- This post guides the lift of a wafer robot and ties its base to its top plate.
- Datum: body axis; heights over the base's underside; mm.
- Base floor at height 22, top plate's underside at 592. Both have, at x −99, M6 screws at y ±16 and ±41 and 5 mm dowels at y ±28.
- Two rails, 15 wide and 560 long, seat on the plane x −90 at y ±32, middle at height 310. Each has ten M4 screws, 60 apart.
- The drive pushes with up to 1050 N, 88 mm to the side of the lifted mass: 92 N m, taken by guide blocks 82 mm apart in height.
- Two 1 mm shell halves, inside radius 120.5, meet behind the post at y 0. M3 screws 3° to each side, at heights 45, 320 and 576.
- The carriage's back runs at x −62.
- Clean, dry air; 300 a year.

The rails decide this part: both must lie in one plane and stay parallel over 560 mm. I mill the post from 6061-T6, with both seats and their shoulders in one piece.

- **Shoulders:** 92 N m over blocks 82 mm apart gives 1.1 kN sideways. A land between the rails stands 2 mm proud, and each rail's inner edge lies against it. Whichever way the force acts, it presses one rail onto its shoulder, so the screws' friction needn't hold it alone.
- **Flange:** 96 mm wide and 18 mm thick. The M4 rail threads are 9 mm deep and stay blind, but for the top pair, which nick the ends of the dowel holes beside them by 0.3 mm. That does no harm, as it lies below the pins, which go in 10 mm. The M6 end threads lie at mid-thickness, with 6 mm of metal on each side.
- **Rib:** 28 mm wide, running back to the shell's radius. It more than doubles the flange's bending stiffness, and gives both shell edges a backing and threads along their seam.
- **Ends:** two dowels at each end set the post's place; four M6 screws clamp it.

The part in CadQuery (millimetres):

```python
"""Main upright. Its foot lies on z = 0, which is height 22 over the base's underside."""

import math
import cadquery as cq

FLOOR_Z = 22
CEILING_Z = 592
SHELL_R, SHELL_T = 121.5, 1
LAND_R = SHELL_R - SHELL_T
UPRIGHT_X, UPRIGHT_T, UPRIGHT_W, UPRIGHT_RIB_W = -90, 18, 96, 28
UPRIGHT_SCREWS = [(UPRIGHT_X - UPRIGHT_T / 2, y) for y in (-41, -16, 16, 41)]
UPRIGHT_DOWELS = [(UPRIGHT_X - UPRIGHT_T / 2, y) for y in (-28, 28)]
DOWEL_D = 5
DOWEL_SINK = 10
SEAM_Z = (45, 320, 576)
REAR_SHELL_SCREWS = {"main": [(177, z) for z in SEAM_Z], "helper": [(10, 446), (10, 576)], "post": [(56.5, 45), (56.5, 320)]}  # degrees, height
FRONT_SHELL_SCREWS = {"main": [(183, z) for z in SEAM_Z], "helper": [(-3, 446), (-3, 576)]}
RAIL_Y = 32
RAIL_MID_Z = 310
RAIL_PITCH = 60
RAIL_HOLES = 10
RAIL_W = 15
METRIC = {2: (2.4, 0.4, 3.8, 1.5), 2.5: (2.9, 0.45, 4.5, 2), 3: (3.4, 0.5, 5.5, 2.5), 4: (4.5, 0.7, 7, 3), 5: (5.5, 0.8, 8.5, 4), 6: (6.6, 1, 10, 5), 8: (9, 1.25, 13, 6)}
THREAD_L = {2: 5, 2.5: 5.5, 3: 7, 4: 10, 5: 11, 6: 14}  # of a blind thread, where there is room
PRESS = 0.02
RIGHT = (1, 0, 0)


def polar(r, angle):
    return r * math.cos(math.radians(angle)), r * math.sin(math.radians(angle))


def drill(body, plane, points, d, depth, above=0.2):
    start = cq.Workplane(plane).workplane(offset=above)
    return body.copyWorkplane(start).pushPoints(points).circle(d / 2).cutBlind(-(depth + above))


def tap(body, plane, points, m, depth=None):
    """Blind threads, drilled three pitches deeper."""
    depth = depth or THREAD_L[m]
    body = drill(body, plane, points, m - METRIC[m][1], depth + 3 * METRIC[m][1])
    return drill(body, plane, points, m, depth)


def ream(body, plane, points, d, depth):
    """Blind reamed holes, drilled a little deeper."""
    body = drill(body, plane, points, round(d - 0.2, 1), depth + 0.5)
    return drill(body, plane, points, d, depth)


def round_corners(body, x, y, r):
    """The body with its upright edges at (x, y) and (x, -y) rounded."""
    return (
        body.edges("|Z")
        .filter(lambda e: abs(e.Center().x - x) < 0.01 and abs(abs(e.Center().y) - y) < 0.01)
        .fillet(r)
    )


RAIL_SCREWS_X = [RAIL_PITCH * (k - (RAIL_HOLES - 1) / 2) for k in range(RAIL_HOLES)]
RAIL_SCREWS = [(y, RAIL_MID_Z + x) for y in (-RAIL_Y, RAIL_Y) for x in RAIL_SCREWS_X]

height = CEILING_Z - FLOOR_Z

# A tee, whose rib lies under the shell's seam; the rails' seats each have a shoulder
back, shoulder = UPRIGHT_X - UPRIGHT_T, RAIL_Y - RAIL_W / 2
rib_x = -math.sqrt(LAND_R**2 - (UPRIGHT_RIB_W / 2) ** 2)
half = [
    (UPRIGHT_X + 2, shoulder),
    (UPRIGHT_X, shoulder),
    (UPRIGHT_X, UPRIGHT_W / 2),
    (back, UPRIGHT_W / 2),
    (back, UPRIGHT_RIB_W / 2),
    (rib_x, UPRIGHT_RIB_W / 2),
]
other_half = [(x, -y) for x, y in reversed(half)]
upright = (
    cq.Workplane("XY")
    .moveTo(*half[0])
    .polyline(half[1:], includeCurrent=True)
    .threePointArc((-LAND_R, 0), other_half[0])
    .polyline(other_half[1:], includeCurrent=True)
    .close()
    .extrude(height)
)
upright = round_corners(upright, back, UPRIGHT_W / 2, 2)
upright = round_corners(upright, back, UPRIGHT_RIB_W / 2, 4)
upright = round_corners(upright, rib_x, UPRIGHT_RIB_W / 2, 0.5)

bottom = cq.Plane((0, 0, 0), (1, 0, 0), (0, 0, -1))
top = cq.Plane((0, 0, height), (1, 0, 0), (0, 0, 1))
for end in (bottom, top):
    upright = tap(upright, end, UPRIGHT_SCREWS, 6)
    upright = ream(upright, end, UPRIGHT_DOWELS, DOWEL_D - PRESS, DOWEL_SINK + 1)

seats = cq.Plane((UPRIGHT_X, 0, 0), (0, 1, 0), RIGHT)
upright = tap(upright, seats, [(y, z - FLOOR_Z) for y, z in RAIL_SCREWS], 4, 9)

for screws in (REAR_SHELL_SCREWS["main"], FRONT_SHELL_SCREWS["main"]):
    angle = screws[0][0]
    land = cq.Plane((*polar(LAND_R, angle), 0), (0, 0, 1), (*polar(1, angle), 0))
    upright = tap(upright, land, [(z - FLOOR_Z, 0) for _, z in screws], 3)

result = upright
```
